- Carries torque from a gearbox inside a tracked robot's hull to the track sprocket outside. Distances run outward from the hull side's outer face.
- Gearbox: hollow output, 25 mm bore with an 8 mm keyway, from −65 to −5 mm.
- Two 30 × 55 × 13 mm ball bearings: at 3.5 to 16.5 mm and at 32 to 45 mm.
- A 30 mm bore seal sleeve sits at 45 to 58 mm.
- Sprocket hub: 25 mm bore with an 8 mm keyway, from 58 to 123 mm. It must be held endwise from outside.
- Keys are 8 × 7 × 40 mm.
- Torque is 45 N m continuous and 135 N m peak. The belt then pulls sideways with about 2.3 kN at 95 mm.
- Salt water and mud reach the outer end.
- 40 a year.

Salt water rules out plain steel, so the shaft is turned from stainless 316. It is 178.5 mm long.

The bearings sit on 30.01 mm seats, a light press. A 36 mm collar between them gives both inner rings a shoulder. Each end drops to 24.96 mm, so the gearbox and sprocket hub slide on.

The weakest loaded step is at 58 mm. There the belt bends the shaft with 2.3 kN × 37 mm = 85 N m, about 56 N/mm² on 25 mm. Peak torque adds 44 N/mm² of shear. Together they make about 95 N/mm². The outer keyway's start, at 69 mm, sees about as much. Both stay under half of the usual 205 N/mm² yield.

That covers a single pull, but the shaft turns, so its bending reverses at every turn. In a sharp inside corner at 58 mm the stress would have no upper bound, and a fatigue crack would start there. That corner therefore has a radius of 0.4 mm, which clears the 0.5 mm chamfer in the hub's bore. The radius still raises the bending about 2.4 times, to 134 N/mm² at peak torque, against a fatigue limit of about 200 N/mm² in air. Salt water lowers that limit, but peaks are short, and continuous torque gives less than half as much.

The collar's inside corner at 32 mm can't be sharp either. At peak torque it bends with about 100 N m, or 38 N/mm² on 30 mm. It also has a radius of 0.4 mm, which clears the bearing's 1 mm corner. That raises the bending there about 2.5 times, to 94 N/mm², less than at 58 mm. The other two inside corners, at 0 and 16.5 mm, bend less and have the same radius.

Both keyways are 4 mm deep and lie on the same side, so they are milled in one setting. The outer end stops 0.5 mm inside the hub and has an M8 thread. A screw and washer plate there clamp the hub instead of bottoming on the shaft.

CAD program (FreeCAD, mm):

```python
"""Drive shaft."""

import math
import FreeCAD as App
import Part
from FreeCAD import Vector

PITCH = {3: 0.5, 4: 0.7, 5: 0.8, 6: 1, 8: 1.25, 16: 1.5}
CORE = {3: 2.5, 4: 3.3, 5: 4.2, 6: 5, 8: 6.8, 16: 14.5}
LEAD_IN = 0.5
SEAT_GRIP = 0.01
DRIVE_BEARING = (30, 55, 13)
KEY_W = 8
KEY_H = 7
KEY_L = 40
KEY_SEAT = 8.5
GAUGE = 550
DRIVE_SPIGOT, DRIVE_FLOAT = 3, 0.5  # the drive bearings have this end float between the gearmotor's spigot and the housing's shoulder
DRIVE_D = 25
CORNER_R = 0.4  # in the inside corners, against fatigue; it clears the hub's chamfer and the bearings' corners
DRIVE_SEATS = (DRIVE_SPIGOT + DRIVE_FLOAT, 32)
SPROCKET_FROM = 58
SPROCKET_GAP = 32
SPROCKET_T = 12
HULL_Y = 180
TRACK_MID = GAUGE / 2 - HULL_Y


def steps(row):
    """Corners (r, z) of a stepped profile z, d, z, d, ... z."""
    corners = []
    for z0, d, z1 in zip(row[0::2], row[1::2], row[2::2]):
        corners += [(d / 2, z0), (d / 2, z1)]
    return corners


def turned(outside, edge=LEAD_IN):
    """Half the section of a turned piece, with a lead-in chamfer on each square edge."""
    corners = [Vector(r, 0, z) for r, z in steps(outside) + [(0, outside[-1]), (0, outside[0])]]
    broken = []
    for before, here, after in zip(corners[-1:] + corners, corners, corners[1:] + corners[:1]):
        back, ahead = (before - here).normalize(), (after - here).normalize()
        square = here.x > 0 and back.cross(ahead).y > 0.999
        broken += [here + back * edge, here + ahead * edge] if square else [here]
    return Part.Face(Part.makePolygon(broken + broken[:1]))


def keyway(z):
    """Cutter for a round-ended key seat centred at height z."""
    w, s = KEY_W / 2, (KEY_L - KEY_W) / 2
    a, b = Vector(KEY_SEAT, w, z - s), Vector(KEY_SEAT, w, z + s)
    c, d = Vector(KEY_SEAT, -w, z + s), Vector(KEY_SEAT, -w, z - s)
    wire = Part.Wire([
        Part.LineSegment(a, b).toShape(),
        Part.Arc(b, Vector(KEY_SEAT, 0, z + KEY_L / 2), c).toShape(),
        Part.LineSegment(c, d).toShape(),
        Part.Arc(d, Vector(KEY_SEAT, 0, z - KEY_L / 2), a).toShape(),
    ])
    return Part.Face(wire).extrude(Vector(KEY_H, 0, 0))


def drilled(shape, z, d, depth):
    """A plain hole on the axis, sunk from height z."""
    return shape.cut(Part.makeCylinder(d / 2, depth, Vector(0, 0, z - depth)))


def pointed(shape, z, d, depth):
    """A blind hole that ends in the drill's point."""
    shape = drilled(shape, z, d, depth)
    return shape.cut(Part.makeCone(0, d / 2, 0.3 * d, Vector(0, 0, z - depth - 0.3 * d)))


def tapped(shape, z, m, depth):
    """A blind thread, drilled three pitches deeper."""
    shape = drilled(shape, z, m, depth)
    return pointed(shape, z, CORE[m], depth + 3 * PITCH[m])


DRIVE_KEYS = (-30, TRACK_MID - 6)
SPROCKET_OUT = TRACK_MID + SPROCKET_GAP / 2 + SPROCKET_T

d, seat = DRIVE_D - 0.04, DRIVE_BEARING[0] + SEAT_GRIP
profile = turned((-56, d, 0, seat, DRIVE_SEATS[0] + DRIVE_BEARING[2], 36, DRIVE_SEATS[1], seat, SPROCKET_FROM, d, SPROCKET_OUT - 0.5))
shaft = profile.revolve(Vector(0, 0, 0), Vector(0, 0, 1), 360)
inside = [(d / 2, 0), (seat / 2, DRIVE_SEATS[0] + DRIVE_BEARING[2]), (seat / 2, DRIVE_SEATS[1]), (d / 2, SPROCKET_FROM)]  # corners (r, z)
shaft = shaft.makeFillet(CORNER_R, [
    e for e in shaft.Edges
    if isinstance(e.Curve, Part.Circle)
    and any(math.hypot(e.Curve.Radius - r, e.Curve.Center.z - z) < 0.01 for r, z in inside)
])
for z in DRIVE_KEYS:
    shaft = shaft.cut(keyway(z))
shaft = tapped(shaft, SPROCKET_OUT - 0.5, 8, 16)

result = shaft
Part.show(result)
```
